Housing of a hand-lever hydraulic valve; 3,000 a year. Positions run along the spool axis from mid-length, plus toward the lever.
- Spool: 17.994 mm, stroke ±5. Lands at -41.5/-20.5, -11.5/3.5, 16.5/31.5 and 40.5/69, with 1.5 mm notches in the middle lands' edges.
- Neutral blocks every port. Either stroke joins pump to one cylinder port and tank to the other, through 78 mm² or more.
- 40 L/min; 21 MPa, tank 7 MPa.
- Four G1/2 ports (ISO 228): pump and tank on one side, cylinder on the other.
- Rear spool seal: O-ring 17.8 × 2.4 plus 1.25 mm back-up ring.
- Cover joints at ±50, each with four M8 screws on a 40 mm square. The lever cover has a 27.98 × 3.5 mm spigot and a 35 × 2.5 O-ring.
- A 30 mm spring cup seats at -33, within 0.03 mm.
- Stands on a flat plate, bolted from below.

The oil has to cross over inside the block, so I cast it in grey iron GJL-300 round one sand core. Five ring galleries, 32 mm across, lie at -17, -4, 10, 24 and 37: tank, cylinder, pump, cylinder, tank. A cored bridge joins the tank pair, and 14 × 7 mm cored passages reach the pump and tank ports.

Sand can't place a control edge closely enough. The two cylinder galleries are therefore cored 5 mm wide and cut to 8 mm. That gives 3.5 mm of overlap in neutral, but only 2 mm at the spool's notches, where the oil first passes, and a 1.5 mm opening at full stroke, 85 mm² round the bore.

The cylinder ports are 36 mm apart. Each 10 mm drilling to its gallery then passes straight through the port's 19 mm tapping hole, 4 mm off centre.

The bore is honed to 18 H5. The rear seal groove, 22 × 4.4 mm, fits between the tank gallery and the 32 mm spring chamber. Side bosses have 2° of draft. A small taper-plugged hole opens the bend of the pump passage for flushing out sand.

CAD program (CadQuery, mm):

```python
"""Body."""

import cadquery as cq

BODY_L, BODY_W, BODY_H, AXIS_Z = 100, 66, 70, 42
END, SIDE, TOP = BODY_L / 2, BODY_W / 2, BODY_H - AXIS_Z
DRAFT = 2
BOSS_L, BOSS_W, BOSS_H, BOSS_FLAT, BOSS_WAIST, BOSS_NOTCH, BOSS_FILLET = 72, 33, 14, 61, 19, 16, 3
PORT_Y = SIDE + BOSS_H
PORT_SPAN = 36
PORT_D = 20.955
PORT_DRILL = 19
PORT_MOUTH = 21.4
PORT_THREAD, PORT_DEPTH = 20, 23  # 15 of full thread and the tap's lead
BORE, MID, PITCH, TANK_PITCH = 18, 10, 14, 27  # honed bore with galleries T, A, P, B, T along it, P at MID
WORK, TANK = (MID - PITCH, MID + PITCH), (MID - TANK_PITCH, MID + TANK_PITCH)
GALLERY_D, GALLERY_W, CORED_W, EDGE_D = 32, 8, 5, 23  # A and B are cored narrow, and their control edges cut
DUCT_W, DUCT_T, DUCT_R = 14, 7, 3  # section of the cored passages
BRIDGE_TOP, BRIDGE_H = 22, 10  # cored passage between the tank galleries
INLET_Y, INLET_H = 21, 8  # cored passage from port P, over gallery A
PASSAGE_D, PASSAGE_END = 10, 11  # drilled from ports A and B to their galleries
BOSSES = {-1: 14, 1: MID}  # side: middle of its boss
PORTS = {  # name: side, x; each port's letter is cast above it, and left off like all lettering
    "P": (-1, BOSSES[-1] - PORT_SPAN / 2), "T": (-1, BOSSES[-1] + PORT_SPAN / 2),
    "A": (1, BOSSES[1] - PORT_SPAN / 2), "B": (1, BOSSES[1] + PORT_SPAN / 2)}
GAUGE_D = 7.723
GAUGE_DRILL = 6.6
GAUGE_THREAD = 12
GAUGE_DEPTH = 21
CHAMBER_D, REAR_DEPTH = 32, 17  # dry spring chamber
REGISTER_D, REGISTER_DEPTH = 28, 4  # centres the lever cover
RING_BORE, CORD, RECESS_W, RECESS_DEPTH = 35, 2.5, 3.3, 2  # the lever cover's O-ring and its groove
RECESS_D = RING_BORE + 2 * CORD
GLAND_D = 22
GLAND_W = 4.4
REAR_GLAND_X = -26  # inner wall of the rear seal's groove
SCREW_D = 8
SCREW_SPAN = 40
SCREW_DRILL = 6.8
SCREW_THREAD = 20
SCREW_DEPTH = 24
FOOT_SPAN, FOOT_THREAD, FOOT_DEPTH = (40, 50), 15, 19  # four M8 holes in the base


def tapped(d, drill, thread, depth):
    """A blind tapped hole below z = 0, with the drill's point."""
    return (
        cq.Workplane("XZ")
        .polyline([(0, 0), (d / 2, 0), (d / 2, -thread), (drill / 2, -thread), (drill / 2, -depth),
                   (0, -depth - 0.18 * drill)])
        .close()
        .revolve(360, (0, 0, 0), (0, 1, 0))
        .val()
    )


def side_plane(side, y):
    return cq.Workplane(cq.Plane((0, side * y, 0), (1, 0, 0), (0, side, 0)))


def end_plane(way, x):
    return cq.Workplane(cq.Plane((way * x, 0, 0), (0, way, 0), (way, 0, 0)))


def cast_boss():
    """The figure-eight port boss, on a skin of the wall that it blends into."""
    flat, notch, end, w, waist = BOSS_FLAT / 2, BOSS_NOTCH / 2, BOSS_L / 2, BOSS_W / 2, BOSS_WAIST / 2
    outline = (
        cq.Sketch()
        .arc((flat, -w), (end, 0.0), (flat, w))
        .segment((flat, w), (notch, w))
        .segment((notch, w), (0.0, waist))
        .segment((0.0, waist), (-notch, w))
        .segment((-notch, w), (-flat, w))
        .arc((-flat, w), (-end, 0.0), (-flat, -w))
        .segment((-flat, -w), (-notch, -w))
        .segment((-notch, -w), (0.0, -waist))
        .segment((0.0, -waist), (notch, -w))
        .segment((notch, -w), (flat, -w))
        .assemble()
        .vertices()
        .fillet(5)
    )
    skin = cq.Workplane(origin=(0, 0, -1)).box(BOSS_L + 10, BOSS_W + 10, 1, centered=(True, True, False))
    foot = cq.selectors.BoxSelector((-end - 2, -w - 2, -0.1), (end + 2, w + 2, 0.1), boundingbox=True)
    return (
        cq.Workplane()
        .placeSketch(outline)
        .extrude(BOSS_H, taper=DRAFT)
        .union(skin)
        .edges(foot)
        .fillet(BOSS_FILLET)
        .val()
    )


def cored_galleries():
    """The five galleries, the tank bridge and the passages to P and T, as the sand core leaves them."""
    t, low, far = DUCT_T / 2, -BRIDGE_TOP - BRIDGE_H, -INLET_Y - INLET_H
    first, last = PORTS["P"][1] - DUCT_W / 2, BOSSES[-1] + t
    bridge = (
        cq.Workplane("XZ", origin=(0, DUCT_W / 2, 0))
        .polyline([(TANK[0] - t, 0), (TANK[0] - t, low), (TANK[1] + t, low), (TANK[1] + t, 0), (TANK[1] - t, 0),
                   (TANK[1] - t, -BRIDGE_TOP), (TANK[0] + t, -BRIDGE_TOP), (TANK[0] + t, 0)])
        .close()
        .extrude(DUCT_W)
        .edges("|Y").edges("<<Z[-2]").fillet(DUCT_R)
        .edges("|Y").edges("<Z").fillet(8)
        .edges().filter(lambda e: abs(e.Center().y) > 1 and e.Center().z < -1).fillet(DUCT_R)
    )
    core = (
        cq.Workplane("XY", origin=(0, 0, -DUCT_W / 2))
        .polyline([(MID - t, 0), (MID - t, -INLET_Y), (first, -INLET_Y), (first, far), (last, far), (last, -INLET_Y),
                   (MID + t, -GALLERY_D / 2), (MID + t, 0)])
        .close()
        .polyline([(TANK[1] - t, 0), (TANK[1] - t, far), (TANK[1] + t, far), (TANK[1] + t, 0)])
        .close()
        .extrude(DUCT_W)
        .edges("|Z").filter(lambda e: e.Center().y < -1).fillet(DUCT_R + 0.2)
        .edges().filter(lambda e: abs(e.Center().z) > 1 and e.Center().y < -1).fillet(DUCT_R)
    )
    for x, width in [(x, GALLERY_W) for x in (MID, *TANK)] + [(x, CORED_W) for x in WORK]:
        core = core.union(
            cq.Workplane("YZ", origin=(x - width / 2, 0, 0))
            .circle(GALLERY_D / 2)
            .extrude(width)
            .edges("%CIRCLE")
            .fillet(2)
        )
    return core.union(bridge)


body = cq.Workplane(origin=(0, 0, TOP - BODY_H)).box(BODY_L, BODY_W, BODY_H, centered=(True, True, False))
boss = cast_boss()
for side, x in BOSSES.items():
    body = body.union(side_plane(side, SIDE).pushPoints([(x, 0)]).eachpoint(lambda loc: boss.moved(loc), True))
body = body.intersect(cq.Workplane().box(BODY_L, 2 * BODY_L, 2 * BODY_L))
body = body.cut(cored_galleries())

body = body.cut(cq.Workplane("YZ", origin=(-END, 0, 0)).circle(BORE / 2).extrude(BODY_L))
for x in WORK:
    body = body.cut(cq.Workplane("YZ", origin=(x - GALLERY_W / 2, 0, 0)).circle(EDGE_D / 2).extrude(GALLERY_W))
body = body.cut(cq.Workplane("YZ", origin=(REAR_GLAND_X, 0, 0)).circle(GLAND_D / 2).extrude(-GLAND_W))

screw = tapped(SCREW_D, SCREW_DRILL, SCREW_THREAD, SCREW_DEPTH)
for way, d, depth in ((-1, CHAMBER_D, REAR_DEPTH), (1, REGISTER_D, REGISTER_DEPTH)):
    body = (
        body.cut(end_plane(way, END).circle(d / 2).extrude(-depth))
        .copyWorkplane(end_plane(way, END))
        .rarray(SCREW_SPAN, SCREW_SPAN, 2, 2)
        .cutEach(lambda loc: screw.moved(loc), True)
    )
body = body.cut(end_plane(1, END).circle(RECESS_D / 2).circle(RECESS_D / 2 - RECESS_W).extrude(-RECESS_DEPTH))

for side, x in PORTS.values():
    body = (
        body.copyWorkplane(side_plane(side, PORT_Y))
        .pushPoints([(x, 0)])
        .cskHole(PORT_D, PORT_MOUTH, 90, PORT_THREAD)
        .pushPoints([(x, 0)])
        .hole(PORT_DRILL, PORT_DEPTH)
    )
body = (
    body.copyWorkplane(side_plane(1, PORT_Y))
    .pushPoints([(x, 0) for x in WORK])
    .hole(PASSAGE_D, PORT_Y - PASSAGE_END)
)

gauge = tapped(GAUGE_D, GAUGE_DRILL, GAUGE_THREAD, GAUGE_DEPTH)
body = (
    body.copyWorkplane(side_plane(-1, PORT_Y))
    .pushPoints([(BOSSES[-1], 0)])
    .cutEach(lambda loc: gauge.moved(loc), True)
)

foot_screw = tapped(SCREW_D, SCREW_DRILL, FOOT_THREAD, FOOT_DEPTH)
body = (
    body.copyWorkplane(cq.Workplane(cq.Plane((0, 0, -AXIS_Z), (1, 0, 0), (0, 0, -1))))
    .rarray(*FOOT_SPAN, 2, 2)
    .cutEach(lambda loc: foot_screw.moved(loc), True)
)

result = body
```
